Carry a tilting camera head above the lid of a pipe crawler. Datum: the lid's top, directly under the tilt axis; x forward, y left, z up.

The axis lies across the crawler at z 44.5. On the right, a servo's disc horn, 22 mm across, ends at y -25; it has four M3 threads on a 16 mm circle at 45 degrees and a central screw with a 5.6 mm head. On the left, a 5.95 mm pin with a 2 mm flange goes in from outside once the head is in place, held by four M3 x 5 screws on an equal circle. The head needs 50 mm between the supports, and its cables pass underneath. Its cover sweeps over the supports: above z 31 keep within 13 mm of the axis fore and aft, and below z 22 within 23.

The lid has four M4 threads at x ±14, y ±12. The servo's peak is 1.5 N m. Wet; 400 a year.

The head needs a support on each side and a free passage beneath, which makes a fork. I bend it from one laser-cut piece of 3 mm stainless 304; 400 a year don't justify a casting, and it stands in sewage.

3 mm is also what the pin's M3 x 5 screws need: 2 mm of flange leaves 3 mm of thread in the left cheek, so there are no nuts inside. Those threads are cut in a jig. The right cheek has 3.4 mm holes for the horn's screws and a 7 mm hole, through which the central screw's head reaches the horn.

The left centre hole is 6.5 mm, so the pin passes freely after the head has been lowered in.

The foot is 42 mm long. Above z 22 the cheeks narrow to 24 mm and end in a 12 mm radius round the axis, which keeps them out of the cover's sweep. The bends have 4 mm inside radius and leave the M4 heads flat ground.

The model, in CadQuery:

```python
"""Camera riser. Origin on the lid, under the tilt axis."""

import cadquery as cq

CLEAR = {2: 2.4, 2.5: 2.9, 3: 3.4, 4: 4.5, 5: 5.5}  # ISO 273 medium
GASKET_GAP = 1.5

HULL_W = 120
HULL_H = 93
HULL_Z = 51  # ground clearance
LID_T = 5
LID_Z = HULL_Z + HULL_H + GASKET_GAP
DECK_Z = LID_Z + LID_T
TILT_Z = 195
RISER_T, RISER_BEND, RISER_IN, RISER_L, RISER_R, RISER_WAIST = 3, 4, 25, 42, 12, (22, 31)
RISER_FIX = (28, 24)
HORN_PCD = 16
HORN_HOLE = 7
IDLER_HOLE = 6.5


def bent(width, z, r):
    """A block of this width standing at height z, with its lower edges rounded to the bend radius r."""
    return (
        cq.Workplane("XY", origin=(0, 0, z))
        .box(RISER_L, width, high + RISER_L, centered=(True, True, False))
        .edges("|X and <Z")
        .fillet(r)
    )


def side_face(side, y, z):
    """The plane at this distance to one side, facing outward."""
    return cq.Plane(origin=(0, side * y, z), xDir=(1, 0, 0), normal=(0, side, 0))


high = TILT_Z - DECK_Z
cheek = (
    cq.Workplane("XZ")
    .moveTo(RISER_L / 2, 0)
    .lineTo(RISER_L / 2, RISER_WAIST[0])
    .lineTo(RISER_R, RISER_WAIST[1])
    .lineTo(RISER_R, high)
    .threePointArc((0, high + RISER_R), (-RISER_R, high))
    .lineTo(-RISER_R, RISER_WAIST[1])
    .lineTo(-RISER_L / 2, RISER_WAIST[0])
    .lineTo(-RISER_L / 2, 0)
    .close()
    .extrude(HULL_W, both=True)
    .edges("|Y")
    .filter(lambda e: 0.1 < e.Center().z < high - 1)
    .fillet(4)
)
riser = (
    bent(2 * (RISER_IN + RISER_T), 0, RISER_BEND + RISER_T)
    .cut(bent(2 * RISER_IN, RISER_T, RISER_BEND))
    .intersect(cheek)
)
for side, centre, hole in ((-1, HORN_HOLE, CLEAR[3]), (1, IDLER_HOLE, 3)):
    riser = riser.cut(
        cq.Workplane(side_face(side, RISER_IN + RISER_T, high))
        .circle(centre / 2)
        .polarArray(HORN_PCD / 2, 45, 360, 4)
        .circle(hole / 2)
        .extrude(-RISER_T)
    )
riser = riser.cut(cq.Workplane("XY").rarray(*RISER_FIX, 2, 2).circle(CLEAR[4] / 2).extrude(RISER_T))

result = riser
```
